The lift cylinder of our glass handler pivots on a pin behind its rear end. Two parallel lugs join the pin's boss to a flange on the cylinder; please size them. Measure from the pin axis along the cylinder. The flange's rear face is at 177 mm, and the flange is 204 mm square. The boss is a 40 mm round tube lying across.

The pair sits between column plates that are 92 mm apart. Valves 56 mm wide stand behind the cylinder and must fit between the lugs, so their inner faces are 60 mm apart. The cylinder thrusts with up to 19.5 kN, shared by both lugs, and swings through some 73° as the arm moves. Site weather. That makes 120 lugs a year.

Each lug is a short strut under 9.75 kN. I cut it by laser from 8 mm S355. At this gap the pair measures 76 mm over the outside, so it clears the column plates by 8 mm on each side.

Round the boss the lug has a radius of 33 mm, which leaves 13 mm of metal outside the 40.2 mm hole for the weld. From there it widens to 100 mm at the flange, for a long weld that also steadies the cylinder's weight.

Bearing on the boss is 9,750 / (40 × 8) = 30 MPa. Sideways buckling is no concern: a strip 66 mm wide and 157 mm long between boss and flange has an Euler load of about 237 kN. The 8 mm therefore leaves plenty in hand for welding and rough handling.

The model, in FreeCAD:

```python
"""Foot lug."""

import FreeCAD as App
import Part
from FreeCAD import Vector
from math import sqrt

CHEEK_T = 8
BOSS_D = 40
WELD_PLAY = 0.2  # of a tube in the hole that it is welded into
LIFT_REAR = 185
FOOT_T = 8


def make_foot_lug():
    reach = LIFT_REAR - FOOT_T
    radius = 33
    low, high = Vector(reach, -50, 0), Vector(reach, 50, 0)

    # The sides run from the corners tangent to the round end
    way, lean = Vector(low).normalize(), radius / low.Length
    a = (way * lean + Vector(way.y, -way.x, 0) * sqrt(1 - lean**2)) * radius
    b = Vector(a.x, -a.y, 0)

    outline = Part.Wire([
        Part.LineSegment(a, low).toShape(),
        Part.LineSegment(low, high).toShape(),
        Part.LineSegment(high, b).toShape(),
        Part.Arc(b, Vector(-radius, 0, 0), a).toShape(),
    ])
    lug = Part.Face(outline).extrude(Vector(0, 0, CHEEK_T))
    hole = Part.makeCylinder((BOSS_D + WELD_PLAY) / 2, CHEEK_T + 2, Vector(0, 0, -1))
    return lug.cut(hole)


result = make_foot_lug()
Part.show(result)
```
